Please design the piece that holds a carbon propeller down on its motor, under the screw heads.

The propeller's hub is 38 mm across and 8 mm thick, with a flat top 29 mm across; take that top as zero. A 9.85 mm pilot on the motor shaft comes up through the hub and ends at +4 mm. Four M4 cap screws, with 7 mm heads, stand on a 24 mm circle and run down through the hub into the motor.

At peak the propeller pulls up with 285 N and takes 12 N m at 4,400 rpm, so the piece must be true to the axis and must not bite into the laminate. It sits in the open, in rain. Nothing stands above it. We use 240 a year.

Screw heads alone would press into carbon laminate, so a disc spreads their force over the hub's whole flat. It spins at 4,400 rpm, so it should be round and concentric: I turn it from 6061 bar and drill the holes in a jig, then anodise it against the weather.

The disc is 40 mm across, just wider than the hub, with a 3 mm floor. The 10 mm bore fits the 9.85 mm pilot, which centres the disc and ends 1 mm above the floor. Four 4.5 mm holes on the 24 mm circle pass the screws. The lift is only 71 N a screw; their clamping force is what the floor has to spread.

Round the edge runs a rim, 1.5 mm high and 36 mm inside, clear of the screw heads. Four 4 mm holes lie between the screws, on a 15 mm radius. The hole pattern repeats every quarter turn, which keeps the disc in balance.

The model, in build123d:

```python
"""Propeller clamp."""

from build123d import *

CLEAR = {3: 3.4, 4: 4.5, 5: 5.5}
PILOT_D = 10
PROP_BOLTS = 24
CLAMP_D = 40
CLAMP_T = 3
CLAMP_EYE = (15, 4)
CLAMP_RIM = (36, 1.5)
CLAMP_TOP = CLAMP_T + CLAMP_RIM[1]
CLAMP = ([(CLAMP_D, 0, 0.3), (CLAMP_D, CLAMP_TOP, 0.6)], [(PILOT_D, 0), (PILOT_D, CLAMP_T), (CLAMP_RIM[0], CLAMP_T), (CLAMP_RIM[0], CLAMP_TOP, 0.4)])


def outline(rows, plane=Plane.XY):
    """A polygon through rows of (a, b, corner radius)."""
    with BuildSketch(plane) as sketch:
        Polygon(*[row[:2] for row in rows], align=None)
        for a, b, radius in (row for row in rows if any(row[2:])):
            fillet(sketch.vertices().sort_by_distance((a, b, 0))[0], radius)
    return sketch.sketch


def half_section(piece):
    """Outside and bore of a turned outline as points of (radius, place), with the chamfers cut."""
    outside, bore = piece
    bore = bore or [(0, outside[0][1]), (0, outside[-1][1])]
    loop = [(row[0] / 2, *row[1:]) for row in outside + bore[::-1]]
    sides = [], []
    for k, (r, z, *size) in enumerate(loop):
        here = Vector(r, z)
        beside = [Vector(*loop[(k + way) % len(loop)][:2]) for way in (-1, 1)]
        points = [here + (p - here).normalized() * size[0] for p in beside] if size else [here]
        sides[k >= len(outside)].extend((p.X, p.Y) for p in points)
    return sides[0], sides[1][::-1]


def turned(piece, axis=Axis.Z):
    """The half section of a turned outline, as a sketch to revolve about that axis."""
    outside, bore = half_section(piece)
    return outline([p if axis == Axis.Z else p[::-1] for p in outside + bore[::-1]], Plane.XZ)


with BuildPart() as clamp:
    revolve(turned(CLAMP), axis=Axis.Z)
    with PolarLocations(PROP_BOLTS / 2, 4, 45):
        Hole(CLEAR[4] / 2)
    with PolarLocations(CLAMP_EYE[0], 4):
        Hole(CLAMP_EYE[1] / 2)

result = clamp.part
```
